Wearers of a training glove walk about with its controller on a belt. Design the pouch's wall; the belt behind it and the floor under it exist.

The controller is 70 mm wide, 110 high and 45 deep, and weighs about 250 g. It stands upright with its face outwards. Datum is the belt's lower edge, in the middle of the pouch. The floor is a 3 mm thick panel, 74 mm wide, that stands out 47 mm from the belt's face; its two front corners are rounded to 10 mm, and its edge is sewn to the wall. The belt is 100 mm high.

Three touch keys, each inside an engraved ring 14 mm across, lie on the controller's centreline, 59, 41 and 23 mm above the datum. They must work while the controller is carried; one is the stop. Above them, centred 81 mm above the datum, a two-digit display shines through a window 20 mm wide and 17 high. A hose and a cable leave from the controller's top, and the wearer lifts it out with one hand. 30,000 a year.

One band of cloth round three sides does the job, so the pouch is a single blank of 1.5 mm faced neoprene, about 176 x 94 mm. It is die cut together with its holes and a notch.

Inside it is 74 mm wide and 47 mm deep, 2 mm more than the controller on each side and in depth. The front corners have a 10 mm radius, and there the soft cloth bears on the case's edges and steadies it. A 9 mm flap on each side is sewn to the belt.

The three holes are 13 mm across, at the height of the keys. They are a little smaller than the rings, so a fingertip is led to the middle of the key.

The controller's top stands 113 mm above the datum. A wall of 94 mm leaves 19 mm to grip, with hose and cable free. An unbroken front of that height would cover the face above the keys, and with it all 17 mm of the display's window, so the wearer would press the keys without a reading. The front therefore has a notch in the middle of its upper edge, 24 mm wide and 22 mm deep, which leaves 6.5 mm of cloth above the top hole. It ends 0.5 mm below the window, and passes it by 2 mm on each side, as far as the controller can shift. Its lower corners are rounded to 2 mm, so that the cloth doesn't start to tear there.

A row of stitches runs along the front, 4 mm below its upper edge. The belt's designer is asked to stop it 3 mm short of the notch on each side.

The model, in FreeCAD:

```python
"""Pouch."""

import math
import FreeCAD as App
import Part
from FreeCAD import Vector

THIN_T = 1.5
CASE_W = 70
CASE_H = 110
CASE_D = 45
KEYS_Y = (1, -17, -35)
BELT_T = 3
POUCH_H = 94
POUCH_HOLES = (13, [BELT_T + CASE_H / 2 + y for y in KEYS_Y])
POUCH_R = 10
POUCH_NOTCH = (24, 22, 2)  # width, depth and corner radius; it leaves the controller's display in view
POUCH = (CASE_W + 4, CASE_D + 2)
LAP = (BELT_T + THIN_T) / 2  # from the belt's middle to that of the flaps sewn on it


def pouch_side(out):
    """Points of the band's plan, from the left flap to the right one, at a distance from the cloth's middle."""
    x, y, r = (POUCH[0] + THIN_T) / 2, -LAP - POUCH[1], 1.5 * THIN_T
    bend = POUCH_R + THIN_T / 2
    c = math.cos(math.radians(45))
    left = [
        Vector(-x - 9, -LAP + out, 0),
        Vector(-x - r, -LAP + out, 0),
        Vector(-x - r + (r + out) * c, -LAP - r + (r + out) * c, 0),  # middle of the flap's fold
        Vector(-x + out, -LAP - r, 0),
        Vector(-x + out, y + bend, 0),
        Vector(-x + bend - (bend - out) * c, y + bend - (bend - out) * c, 0),  # middle of the front fold
        Vector(-x + bend, y + out, 0),
    ]
    return left + [Vector(-p.x, p.y, 0) for p in reversed(left)]


def pouch_band():
    """A band that stands on its edge."""
    there, back = pouch_side(THIN_T / 2), pouch_side(-THIN_T / 2)[::-1]
    edges = []
    for p, after in ((there, back), (back, there)):
        for i in range(0, 12, 3):
            edges.append(Part.LineSegment(p[i], p[i + 1]).toShape())
            edges.append(Part.Arc(p[i + 1], p[i + 2], p[i + 3]).toShape())
        edges.append(Part.LineSegment(p[12], p[13]).toShape())
        edges.append(Part.LineSegment(p[13], after[0]).toShape())
    return Part.Face(Part.Wire(edges)).extrude(Vector(0, 0, POUCH_H))


def pouch_holes():
    """One over each key of the controller."""
    d, heights = POUCH_HOLES
    return [Part.makeCylinder(d / 2, 2 * THIN_T, Vector(0, -LAP - POUCH[1] - THIN_T, z), Vector(0, 1, 0)) for z in heights]


def make_pouch():
    w, deep, r = POUCH_NOTCH
    # its upper half is clear of the cloth
    notch = Part.makeBox(w, 2 * THIN_T, 2 * deep, Vector(-w / 2, -LAP - POUCH[1] - THIN_T, POUCH_H - deep))
    corners = [
        e for e in notch.Edges
        if abs(e.CenterOfMass.z - (POUCH_H - deep)) < 1e-4 and abs(abs(e.CenterOfMass.x) - w / 2) < 1e-4
    ]
    notch = notch.makeFillet(r, corners)

    pouch = pouch_band()
    for tool in pouch_holes() + [notch]:
        pouch = pouch.cut(tool)
    return pouch


result = make_pouch()
Part.show(result)
```
